A recess in a robot's nose needs a floor that closes it toward the scanner below and carries a small camera.
- Datum: x from the robot's middle, y forward from its axle; the floor's top is level.
- In front is a 2 mm aluminium shell. Its inside runs along y = 413, turns at x = ±149 with a 58 mm radius, and goes back at 45°.
- Behind, a 2 mm aluminium wall stands on the floor. Its front face runs along y = 358 to x = ±150, back at 45° to (±243, 266), then square out to the shell at (±269, 293).
- The camera's bracket takes two M4 screws from below, at (±22, 370).
- Load: a hand pressing with 100 N.
- Behind the wall, two 25 mm square posts stand at x = ±55 and rise past the floor; their front faces lie at y = 350.5.
- Below, 11 mm is free, down to the scanner's cable.
- 200 a year; indoor use.

Shell and wall are both 2 mm aluminium sheet, so the floor is the same: 5052, laser cut flat and welded to both. Its front edge follows the shell's inside. Its rear edge runs 4 mm past the wall's back, which leaves a step for a weld where nobody sees it, and 1.5 mm to the posts.

Between wall and shell the sheet spans 55 mm. A hand's 100 N, taken by 50 mm of its width, gives 100 × 55 / 4 on 33 mm³, or 41 MPa, so no fold or rib is needed. Two 4.5 mm holes pass the bracket's screws.

The model, in FreeCAD:

```python
"""Nose ledge. z is measured from the ground; the floor's top lies at 240."""

import math
import FreeCAD as App
import Part
from FreeCAD import Vector

FLANK_END = 185
NOSE = 415
SKIN = 2
GAP = 1
NOSE_HALF, NOSE_CUT, NOSE_SIDE_R, NOSE_FRONT_R = 290, 140, 40, 60
LEDGE_Z = 240
RECESS_START = 27
RECESS_DEPTH = 40
RECESS_Y = 358
BRACKET_SCREWS = [(-22, 370), (22, 370)]
CLEAR = {3: 3.4, 4: 4.5, 5: 5.5, 6: 6.6, 8: 9}


def both_sides(half):
    """The right half of an outline, and its mirror image."""
    return [*half, *[(-p[0], *p[1:]) for p in reversed(half)]]


def outline(corners, z, height):
    """A plate with a polygon's outline; a corner (x, y, r) is rounded."""
    points = [Vector(c[0], c[1], z) for c in corners]
    plate = Part.Face(Part.makePolygon(points + points[:1])).extrude(Vector(0, 0, height))
    for x, y, r in (c for c in corners if len(c) == 3 and c[2]):
        middle = Vector(x, y, z + height / 2)
        plate = plate.makeFillet(r, [e for e in plate.Edges if e.CenterOfMass.distanceToPoint(middle) < 0.01])
    return plate


def beside(path, by):
    """The path moved to its left; its radii keep their centres."""
    ways = [Vector(b[0] - a[0], b[1] - a[1], 0).normalize() for a, b in zip(path, path[1:])]
    moved = []
    for corner, a, b in zip(path, [ways[0], *ways], [*ways, ways[-1]]):
        p = Vector(corner[0], corner[1], 0) + Vector(-a.y - b.y, a.x + b.x, 0) * (by / (1 + a.dot(b)))
        moved.append((p.x, p.y, *[r - by * math.copysign(1, a.cross(b).z) for r in corner[2:]]))
    return moved


def holes(shape, z, points, d, depth):
    return shape.cut([Part.makeCylinder(d / 2, depth, Vector(x, y, z - depth)) for x, y in points])


def on_facet(along, inward):
    """A point seen from the middle of the nose's right cut-off corner."""
    return (NOSE_HALF - (along + inward) / math.sqrt(2), NOSE - NOSE_CUT + (along - inward) / math.sqrt(2))


NOSE_PATH = [(NOSE_HALF, FLANK_END + GAP), (NOSE_HALF, NOSE - NOSE_CUT, NOSE_SIDE_R), (NOSE_HALF - NOSE_CUT, NOSE, NOSE_FRONT_R)]
RECESS_END = on_facet(0, RECESS_DEPTH)[0] + on_facet(0, RECESS_DEPTH)[1] - RECESS_Y
RECESS_PATH = [on_facet(RECESS_START, SKIN), (*on_facet(RECESS_START, RECESS_DEPTH), 3), (RECESS_END, RECESS_Y, 5)]

inside, behind = beside(both_sides(NOSE_PATH), SKIN), beside(both_sides(RECESS_PATH), SKIN + 4)
ledge = outline(both_sides([behind[2][:2], behind[1][:2], behind[0][:2], inside[2]]), LEDGE_Z - SKIN, SKIN)
ledge = holes(ledge, LEDGE_Z, BRACKET_SCREWS, CLEAR[4], SKIN)

result = ledge
Part.show(result)
```
